Lower anchor for a rubber ring that holds down a drone's lid. The same screw that holds this anchor also fastens the drone's plastic belly to its frame.

- Seat: the belly's outside, 2 mm thick with a 3.8 mm hole. Behind it is a 2 mm metal tab with an M3 press-in nut.
- Screw: M3 x 12 with a round head 5.7 mm across, driven from outside.
- The ring is 16 mm across inside when slack. Its cord is 2 mm thick, and its middle runs 3.8 mm out from the belly. It pulls upward, along the belly, with 12 N.
- The ring stays on the anchor when the lid is open, but a worn one can be changed by hand.
- Rain and grit; 200 a year.

This is a small bobbin, turned from 303 stainless, which cuts freely and doesn't rust. A 3.2 mm bore lets the screw pass through and clamp it.

The neck runs from 2.5 to 5.1 mm out, so the 2 mm cord lies with its middle at 3.8. It is 4.8 mm across, which leaves 0.8 mm of wall round the bore. The head is 20 mm across and stands 7.6 mm above the neck. A 9 mm head, 2.1 mm above the neck, would keep a stretched ring on, but not a slack one: the ring is then 16 mm across inside, 7 mm more than such a head, and hangs loose on the neck when the lid is open; any knock that lifted it by 2.1 mm would let it fall off. The 20 mm head is 4 mm wider than the slack ring, which has to be pulled a quarter wider to pass it; fingers can do that. Its rim has a 0.8 mm chamfer for the ring to ride over.

The collar on the belly is 7 mm across. It covers the 3.8 mm hole and spreads the screw's force on 27 mm² of plastic. Total height is 6.5 mm, which leaves 5.5 mm of the screw: 4 for belly and tab, the rest to fill the nut.

The model, in build123d:

```python
"""Latch button."""

from build123d import *

BOBBIN_COLLAR, BOBBIN_NECK, BOBBIN_HEAD, BOBBIN_BORE = (7, 2.5), (4.8, 5.1), (20, 6.5), 3.2  # the head is wider than the slack ring, 16 inside


def turned(*outline):
    """Solid of revolution about z from (radius, height) points."""
    with BuildPart() as piece:
        with BuildSketch(Plane.XZ):
            Polygon(*outline, align=None)
        revolve(axis=Axis.Z)
    return piece.part


(collar, collar_z), (neck, neck_z), (head, head_z) = BOBBIN_COLLAR, BOBBIN_NECK, BOBBIN_HEAD

result = turned((BOBBIN_BORE / 2, 0), (collar / 2, 0), (collar / 2, collar_z), (neck / 2, collar_z), (neck / 2, neck_z), (head / 2, neck_z),
              (head / 2, head_z - 0.8), (head / 2 - 0.8, head_z), (BOBBIN_BORE / 2, head_z))
```
